A robot's hollow upper arm has a window through which its cable harness is fitted; this part closes it afterwards. The opening is 210 × 40 mm with round ends, in a flat machined rim of 250 × 78 mm, also round-ended. Measured from the window's centre, the rim has M4 threads 29 mm to each side, at 0 and ±85 mm along the arm. Welding spatter and the odd knock from a tool are the only loads. The arm is drained, so it needn't be watertight. 100 are needed each year, and service staff take it off to reach the harness.

With no pressure and no sealing to do, a flat plate is enough. I use 2 mm S235, laser-cut, tumbled to take off the sharp edges and powder-coated. Steel shrugs off spatter that would burn into a plastic lid, and 2 mm keeps its shape when it is knocked or taken off.

The outline is 248 × 76 mm with round ends, 1 mm inside the rim all round, so no edge overhangs to catch a sleeve or cable. It laps the opening by 18 mm at the sides and 19 mm at the ends.

Six 4.5 mm holes match the threads. The outer ones, at ±85 mm, lie just where the straight sides end, so every hole keeps 9 mm to the edge. The plate is symmetrical and can't be fitted the wrong way round.

CAD program (CadQuery, mm):

```python
"""Arm cover."""

import cadquery as cq

CLEAR = {3: 3.4, 4: 4.5, 5: 5.5, 6: 6.6, 8: 9, 10: 11, 12: 13.5, 16: 18, 20: 22}


def grid(xs, ys):
    return [(x, y) for x in xs for y in ys]


ARM_COVER_SCREWS = grid((-29, 29), (-85, 0, 85))

cover = (
    cq.Workplane("XY")
    .slot2D(248, 76, angle=90)
    .extrude(2)
    .pushPoints(ARM_COVER_SCREWS)
    .circle(CLEAR[4] / 2)
    .cutThruAll()
)

result = cover
```
